- Insulates one stator slot of a 200 V servo motor from the coils wound in it.
- The slot is 50 mm long. Its mouth is 2.2 mm wide. Behind the mouth it is 6.8 mm wide at 18.9 mm from the axis; the sides then diverge by 20° each to a round floor of 5.3 mm radius, centred 25 mm from the axis.
- A winding needle passes through the mouth, so nothing may narrow it.
- After winding, a 6 mm wide insulating strip closes the slot from inside, with its back toward the mouth. The wire lies on its other side, at least 0.98 mm from the edges of its back.
- Creepage from wire to steel: at least 2.5 mm, at the slot's ends and at its mouth.
- Pushed in from one end before winding; later soaked in varnish.
- Needed: 108,000 a year.

Thin film takes the least room from the copper. I use 0.25 mm PET, cut flat on a steel-rule die and folded over a hot form: a round back, straight sides and two lips.

The liner is 55 mm long, so it stands 2.5 mm out of the slot at each end. From wire at the liner's rim, the path to the steel runs down the outside and across the film's edge: 2.5 + 0.25 = 2.75 mm.

At the mouth the lips fold in under the tooth tips and leave a 2.6 mm gap, 0.2 mm back from each edge of the steel, so the needle's way stays open. The closing strip laps each lip by (6 − 2.6)/2 = 1.7 mm, which lengthens the path there: from the wire to the strip's back, between strip and lip, and over the lip's edge it is 0.98 + 1.7 + 0.25 = 2.93 mm. The lips' folds have a 0.25 mm inner radius, equal to the film's thickness.

PET suits slots up to about 130 °C, so the winding's hottest spot has to be measured.

The part in OpenSCAD (millimetres):

```openscad
// Slot liner.

$fn = 180;

SHEETS = 100;
SHEET_T = 0.5;
STACK_L = SHEETS * SHEET_T;
SLOTS = 9;
SLOT_ANGLE = 360 / SLOTS;
TOOTH_W = 6.5;
SLOT_SHOULDER = 18.9;
SLOT_CENTRE = 25;
// film, overhang at each end, gap between the lips, their inner radius
LINER_T = 0.25;
LINER_OVER = 2.5;
LINER_GAP = 2.6;
LINER_FOLD_R = 0.25;
LINER_L = STACK_L + 2 * LINER_OVER;
eps = 0.01;

// The place on a tooth's side, this far across from its middle, that lies at depth along the slot's middle line.
function along_tooth(depth, across) =
    (depth - across * sin(SLOT_ANGLE / 2)) / cos(SLOT_ANGLE / 2);

SLOT_R = SLOT_CENTRE * sin(SLOT_ANGLE / 2) - TOOTH_W / 2;

// A point on the side of a slot that lies about +x. A tooth stands half a slot pitch to each side.
function slot_side(along, inset = 0) =
    let (a = SLOT_ANGLE / 2, across = TOOTH_W / 2 + inset)
    [along * cos(a) + across * sin(a), along * sin(a) - across * cos(a)];

// Where a slot's side meets the back of the tooth's tip.
function slot_corner(inset = 0) =
    slot_side(along_tooth(SLOT_SHOULDER + inset, TOOTH_W / 2 + inset), inset);

// A slot with straight sides, a round floor and two rounded shoulders.
module shouldered_slot(corner_r, inset = 0) {
    corner = slot_corner(inset + corner_r);
    hull() {
        translate([SLOT_CENTRE, 0])
            circle(r = SLOT_R - inset);
        for (side = [-1, 1])
            translate([corner[0], side * corner[1]])
                circle(r = corner_r);
    }
}

linear_extrude(height = LINER_L)
    difference() {
        shouldered_slot(LINER_FOLD_R + LINER_T);
        shouldered_slot(LINER_FOLD_R, LINER_T);
        // the gap between the lips
        translate([SLOT_SHOULDER - eps, -LINER_GAP / 2])
            square([LINER_T + 2 * eps, LINER_GAP]);
    }
```
